The lid of a pool robot closes the filter below it and lets the pumped water out. Coordinates are from the robot's centre at floor level (x right, y rear, z up).

- Shell: a sloping rim from (y -165, z 237) to (y 57, z 285), with a 4 mm lip inside and two tapered pins, 12 mm at the root and 30 high, at (±75, -135). The lid's top should continue the rear deck, a plane through (y -148, z 283.5) and (y 140, z 298.5).
- Filter box: rim at z 258, under a 4 mm foam gasket to be pressed to 2.8. Two cartridges at (±96, -53), tops at z 257, must not float up. Each sits at any angle on a round spigot 8 mm high; its cap's top is a ring, 77 to 93 mm across, round a recess 9 mm deep with a finger bar across it.
- Front latch: 59 wide, from y -129 forward to its nose at y -154, whose underside is at z 258.2; it rises to z 286 and swings back to y -122 to open.
- Rear hook: 92 wide, reaches forward to y 51, underside at z 291.7.

Up to 500 l/min rises behind the box, at y 17 to 41. Air trapped in the box must escape. Fingers of 12 mm stay out. Sun, chlorine; 1,000 a year.

It is moulded in ASA for sun and chlorine, with a 3 mm wall, parted at its rim.

A frame under the top follows the box's outline and ends at z 260.8, where it presses the gasket to 2.8 mm. Short ribs inside it stop 0.5 mm above the cartridges, to keep them down. Each is 60 mm long, so that its ends stand over the cap's ring. At 40 mm they would end 2 mm inside the ring, and meet only the finger bar, if it happens to lie fore and aft. Turned crosswise, a cartridge could then rise 9.5 mm and leave its spigot.

The water leaves through the floor of a pocket at the rear, which also gives the fingers a hold. It has 17 slots of 10 × 18 mm, about 3,000 mm² in all. Even the full 500 l/min would pass at only 2.8 m/s, and a 12 mm finger can't enter.

At the front, a notch has its floor at z 258, slotted for the latch. The slot's edge is chamfered underneath, so it rides down the latch when the lid is pressed. A rebate at the rear takes the hook. Two sockets of 12.5 mm with wide mouths find the shell's pins.

A sunk arrow over the box points to the front. A check valve in the roof behind it, at (0, -6), lets the trapped air out where it gathers. On the arrow's floor the valve would leave about 0.4 litres in the box: its holes would open at z 272, and the roof round the arrow lies 10 to 16 mm higher. The holes stay upright, as the mould opens; the soft valve takes up the roof's slope of 3°.

The model, in FreeCAD:

```python
"""Lid."""

import math
import FreeCAD as App
import Part
from FreeCAD import Vector

SIDES = (-1, 1)
DRAFT = 1
RIB_DRAFT = 0.5
SEAM = 37
BLEND, ROOT_R = 1.5, 0.8  # inside corners of the mouldings: between walls, and at ribs and seats
ON_TOP, UNDER = Vector(0, 0, 1), Vector(0, 0, -1)
SHELL_DRAFT = 2
HEM_Z = 90
FRONT_Y = -195.5
NOSE_Z = 118
PEAK = (106, 205)
CREASE_X, CREASE_Z = 106, 162
SIDE_FOOT = (178, -132)
PEAK_X = 184
RIM_FRONT, RIM_SIDE, RIM_REAR = (-165.5, 237), (171, -105, 251), (57, 285)
TOP_FRONT, TOP_REAR = (-148, 283.5), (140, 298.5)  # lid and rear deck lie in one plane
LID_PIN = (75, -135)
LID_PIN_D = 12
LID_WALL, LID_INSET, LID_GAP, LID_REAR_Y = 3, 0.6, (0.6, 3.5), 55.5
NOTCH_X, NOTCH_Y, NOTCH_Z = 37, -121, 258
ARROW, ARROW_Z = [(-54, -29), (0, -68), (54, -29)], 275
VENT_Y = -6  # in the roof behind the arrow: lets the air out of the filter box where it gathers
POCKET, POCKET_Z = [(-141, 41), (-104, 17), (104, 17), (141, 41)], 273
OUTLET_W = 10
OUTLET_PITCH = 12.5
OUTLET_L = 18
LID_OUTLETS = 17
LATCH_PINS = [(-151, 244.5), (54, 278)]
LATCH_X = 29.5
HOOK_X = 46
LATCH_NOSE = -3
LATCH_FLOOR = 13.7
LATCH_CATCH, CATCH_CHAMFER = 4.5, 1.5
PORT_X = 96
PORT_Y = -53
VALVE_STEM_D = 4
VALVE_HOLES = 6
VALVE_HOLE_R = 7.5
VALVE_HOLE_D = 4
BOX = [(-115, -112), (-58, -112), (-46, -99), (46, -99), (58, -112), (115, -112), (158, -76), (158, 6), (-158, 6), (-158, -76)]  # at the rim
BOX_R = 12
BOX_TOP = 258
GASKET_AT = 1
GASKET_T = 4
GASKET_SQUEEZE = 1.2
CARTRIDGE_TOP = 257


def lean(height, angle=DRAFT):
    return abs(height) * math.tan(math.radians(angle))


def between(a, b, u):
    """The second coordinate of the line from a to b, where the first is u."""
    return a[1] + (b[1] - a[1]) * (u - a[0]) / (b[0] - a[0])


def rectangle(u0, u1, v0, v1):
    return [(u0, v0), (u1, v0), (u1, v1), (u0, v1)]


# A plane is a point and the normal there.
def across(a, b):
    """The plane along X through two (y, z) points. It faces up when they run to the rear."""
    return Vector(0, *a), Vector(0, a[1] - b[1], b[0] - a[0]).normalize()


def facet(a, b, c):
    """The plane through three corners of the right side, facing out."""
    normal = (Vector(*b) - Vector(*a)).cross(Vector(*c) - Vector(*a)).normalize()
    return Vector(*a), normal if normal.x > 0 else normal * -1


def both(*planes):
    flip = lambda v: Vector(-v.x, v.y, v.z)
    return [*planes, *((flip(point), flip(normal)) for point, normal in planes)]


def moved(plane, by):
    """The plane, moved along its normal."""
    return plane[0] + plane[1] * by, plane[1]


def turned(plane):
    """The plane, facing the other way."""
    return plane[0], plane[1] * -1


def above(plane, at):
    """The height of a point over the plane."""
    return (at - plane[0]).dot(plane[1])


def behind(solid, plane):
    """What of the solid lies behind the plane."""
    front = Part.makeBox(3000, 3000, 1500, Vector(-1500, -1500, 0))
    front.Placement = App.Placement(plane[0], App.Rotation(Vector(0, 0, 1), plane[1]))
    return solid.cut(front)


def faceted(planes, inset=0, ends=()):
    """The solid behind all the planes, each moved in by inset."""
    solid = Part.makeBox(900, 900, 900, Vector(-450, -450, -450))
    for plane in [*(moved(p, -inset) for p in planes), *ends]:
        solid = behind(solid, plane)
    return solid


def outline(points, radius, grow, z):
    """The round corners of a polygon, grown outward: the start, middle, end and centre of each."""
    corners = []
    for i, point in enumerate(points):
        at = Vector(*point, z)
        a = (at - Vector(*points[i - 1], z)).normalize()
        b = (Vector(*points[(i + 1) % len(points)], z) - at).normalize()
        out = (a + b).cross(Vector(0, 0, 1)) * (1 / (1 + a.dot(b)))
        side = 1 if a.cross(b).z > 0 else -1
        r = radius + side * grow if radius else 0
        tip = at + out * grow
        centre = tip - out * (side * r)
        reach = r * math.tan(a.getAngle(b) / 2)
        corners.append((tip - a * reach, centre + out * (side * r / out.Length), tip + b * reach, centre))
    return corners


def drafted(points, start, end, draft=DRAFT, radius=0, grow=0):
    """A polygon with round corners, grown outward at start, narrowing by its draft on the way to end."""
    rings = [outline(points, radius, grow, start), outline(points, radius, grow - lean(end - start, draft), end)]
    faces = []
    for ring in rings:
        edges = []
        for i, (first, middle, last, centre) in enumerate(ring):
            edges.append(Part.LineSegment(ring[i - 1][2], first).toShape())
            if radius:
                edges.append(Part.Arc(first, middle, last).toShape())
        faces.append(Part.Face(Part.Wire(edges)))
    for i in range(len(points)):
        first, middle, last, centre = rings[0][i]
        far = rings[1][i][0]
        before, far_before = rings[0][i - 1][2], rings[1][i - 1][2]
        faces.append(Part.Face(Part.makePolygon([before, first, far, far_before, before])))
        if radius:
            a, b = first - centre, last - centre
            faces.append(Part.LineSegment(first, far).toShape().revolve(centre, a.cross(b), math.degrees(a.getAngle(b))))
    return Part.makeSolid(Part.makeShell(faces))


def peg(at, d, length, way=ON_TOP, draft=RIB_DRAFT):
    """A round boss or hole, d across at its root and narrowing by its draft."""
    return Part.makeCone(d / 2, d / 2 - lean(length, draft), length, at, way).rotated(at, way, SEAM)


def blended(hollow, radius):
    """The hollow, with a blend round its floor."""
    floor = min(hollow.Faces, key=lambda f: f.CenterOfMass.z)
    return hollow.makeFillet(radius, floor.Edges)


def middle_of(edge):
    return edge.valueAt((edge.FirstParameter + edge.LastParameter) / 2)


def lies_in(edge, plane):
    return all(abs(above(plane, v.Point)) < 0.01 for v in edge.Vertexes)


def inside_corners(part, where, least=40):
    """The edges at which the part's faces turn inward by that angle or more, and whose middle lies there."""
    sides, corners = {}, []
    for face in part.Faces:
        for edge in face.Edges:
            sides.setdefault(edge.hashCode(), (edge, []))[1].append(face)
    for edge, faces in sides.values():
        if len(faces) == 2 and where(middle_of(edge)):
            at = middle_of(edge)
            a, b = (face.normalAt(*face.Surface.parameter(at)) for face in faces)
            if math.degrees(a.getAngle(b)) > least:
                probe = at + (a - b) * 0.05  # in the material only where the faces turn inward
                if any(solid.isInside(probe, 1e-6, True) for solid in part.Solids):
                    corners.append(edge)
    return corners


def front_y(z):
    return FRONT_Y + lean(z - HEM_Z, SHELL_DRAFT)


NOSE = (front_y(NOSE_Z), NOSE_Z)
CREASE = (front_y(CREASE_Z), CREASE_Z)
FOOT_CORNER, PEAK_CORNER = (*SIDE_FOOT, between(NOSE, PEAK, SIDE_FOOT[1])), (PEAK_X, *PEAK)
BROW = across(CREASE, RIM_FRONT)
TOP = across(TOP_FRONT, TOP_REAR)
RIM = across(RIM_FRONT, RIM_REAR)
SIDE, CHEEK = facet(FOOT_CORNER, RIM_SIDE, PEAK_CORNER), facet((CREASE_X, *CREASE), FOOT_CORNER, RIM_SIDE)
TOWER = [*both(SIDE, CHEEK), BROW]


def upright(y, z=0, draft=0):
    """A cross wall at y that faces the rear."""
    return Vector(0, y, z), Vector(0, 1, lean(1, draft)).normalize()


LID_RIM = across((RIM_FRONT[0], RIM_FRONT[1] + LID_GAP[0]), (RIM_REAR[0], RIM_REAR[1] + LID_GAP[1]))


def lid_hollows(grow=0):
    """The latch's notch, the arrow, the finger pocket and the rebate for the rear hook."""
    high, (hook_y, hook_z) = TOP_REAR[1], LATCH_PINS[1]
    return [blended(drafted(rectangle(-NOTCH_X - 1, NOTCH_X + 1, FRONT_Y, NOTCH_Y + 1), high, NOTCH_Z - grow, 1.5, 4, grow), 2 + grow),
            drafted(ARROW, high, ARROW_Z - grow, 2, 3, grow),
            drafted(POCKET, high, POCKET_Z - grow, 2, 2, grow),
            drafted(rectangle(-HOOK_X - 2, HOOK_X + 2, hook_y + LATCH_NOSE - 1, hook_y + 18), high, hook_z + LATCH_FLOOR - 0.2 - grow, DRAFT, 1, grow)]


def lid_outside():
    """The lid as a block that reaches below its rim, as deep as the finger pocket needs."""
    outside = faceted(TOWER, LID_INSET, [TOP, upright(LID_REAR_Y, RIM_REAR[1], SHELL_DRAFT), turned(moved(LID_RIM, -20))])
    outside = outside.cut(lid_hollows())
    brow = moved(BROW, -LID_INSET)
    edges = []
    for e in outside.Edges:
        at = middle_of(e)
        rise = abs(e.Vertexes[0].Z - e.Vertexes[-1].Z)
        corner = at.y < RIM_SIDE[1] + 20 and abs(at.x) > CREASE_X and rise > 0.8 * e.Length
        notch = lies_in(e, brow) and abs(at.x) < NOTCH_X + 2 and at.z > NOTCH_Z - 1
        crown = lies_in(e, TOP) and at.y < POCKET[0][1] + 1
        if corner or notch or crown:
            edges.append(e)
    return outside.makeFillet(1.5, edges)


nose_y = LATCH_PINS[0][0] + LATCH_NOSE

# the room in the lid, and all that lies below its rim, but for the walls of the hollows
room = faceted(TOWER, LID_INSET + LID_WALL, [moved(TOP, -LID_WALL), upright(LID_REAR_Y - LID_WALL, RIM_REAR[1], SHELL_DRAFT), turned(moved(RIM, -1))])
room = room.fuse(faceted([LID_RIM])).cut(lid_hollows(LID_WALL))

# presses on the filter box's gasket
frame = drafted(BOX, TOP_REAR[1], BOX_TOP + GASKET_T - GASKET_SQUEEZE, RIB_DRAFT, BOX_R, GASKET_AT + 1.25)
frame = frame.cut(drafted(BOX, BOX_TOP, TOP_REAR[1], RIB_DRAFT, BOX_R, GASKET_AT - 0.9))
# keep the cartridges down: their ends stand over the caps' rings
ribs = [drafted(rectangle(s * PORT_X - 30, s * PORT_X + 30, PORT_Y + k * 30 - 1.2, PORT_Y + k * 30 + 1.2), TOP_REAR[1], CARTRIDGE_TOP + 0.5, RIB_DRAFT)
        for s in SIDES for k in SIDES]
sockets, holes = [], []
for s in SIDES:  # sockets for the shell's pins
    x, y, z = s * LID_PIN[0], LID_PIN[1], between(RIM_FRONT, RIM_REAR, LID_PIN[1]) + 2.5
    sockets.append(peg(Vector(x, y, TOP_REAR[1]), LID_PIN_D + 5.5, TOP_REAR[1] - z, UNDER))
    holes.append(peg(Vector(x, y, z), LID_PIN_D + 0.5, between(TOP_FRONT, TOP_REAR, y) - LID_WALL - z))
    holes.append(peg(Vector(x, y, z), LID_PIN_D + 3, 2, draft=40))
frame = behind(frame.fuse(ribs + sockets).cut(holes), moved(TOP, -1))

lid = lid_outside().cut(room)
lid = lid.makeFillet(BLEND, inside_corners(lid, lambda at: at.y < POCKET[0][1] + LID_WALL + 1))
lid = lid.fuse(frame)
lid = lid.makeFillet(ROOT_R, inside_corners(lid, lambda at: at.y < POCKET[1][1] and abs(above(TOP, at) + LID_WALL) < 0.01))

catch_y, low = nose_y + LATCH_CATCH, NOTCH_Z - LID_WALL
lid = lid.cut(drafted(rectangle(-LATCH_X - 1, LATCH_X + 1, catch_y, NOTCH_Y - 0.3), NOTCH_Z + 2.5, low - 0.5))
ramp = [(catch_y - CATCH_CHAMFER, low), (catch_y + 1, low), (catch_y + 1, low + CATCH_CHAMFER + 1)]  # rides down the latch's cheeks
ramp = Part.makePolygon([Vector(-LATCH_X - 0.9, *p) for p in ramp + ramp[:1]])
lid = lid.cut(Part.Face(ramp).extrude(Vector(2 * (LATCH_X + 0.9), 0, 0)))

outlet_y = (POCKET[0][1] + POCKET[1][1]) / 2
outlets = []
for i in range(LID_OUTLETS):
    x = (i - (LID_OUTLETS - 1) / 2) * OUTLET_PITCH
    slot = rectangle(x - OUTLET_W / 2, x + OUTLET_W / 2, outlet_y - OUTLET_L / 2, outlet_y + OUTLET_L / 2)
    outlets.append(drafted(slot, POCKET_Z, POCKET_Z - LID_WALL, 0, 1.5))
lid = lid.cut(outlets)

# the holes for an umbrella valve's stem and flow: upright, through the sloping roof
vent = Vector(0, VENT_Y, between(TOP_FRONT, TOP_REAR, VENT_Y) + 1)
valve_seat = [Part.makeCylinder(VALVE_STEM_D / 2, LID_WALL + 2, vent, UNDER)]
for i in range(VALVE_HOLES):
    angle = 2 * math.pi * i / VALVE_HOLES
    at = vent + Vector(VALVE_HOLE_R * math.cos(angle), VALVE_HOLE_R * math.sin(angle), 0)
    valve_seat.append(Part.makeCylinder(VALVE_HOLE_D / 2, LID_WALL + 2, at, UNDER))
lid = lid.cut(valve_seat)

result = lid
Part.show(result)
```
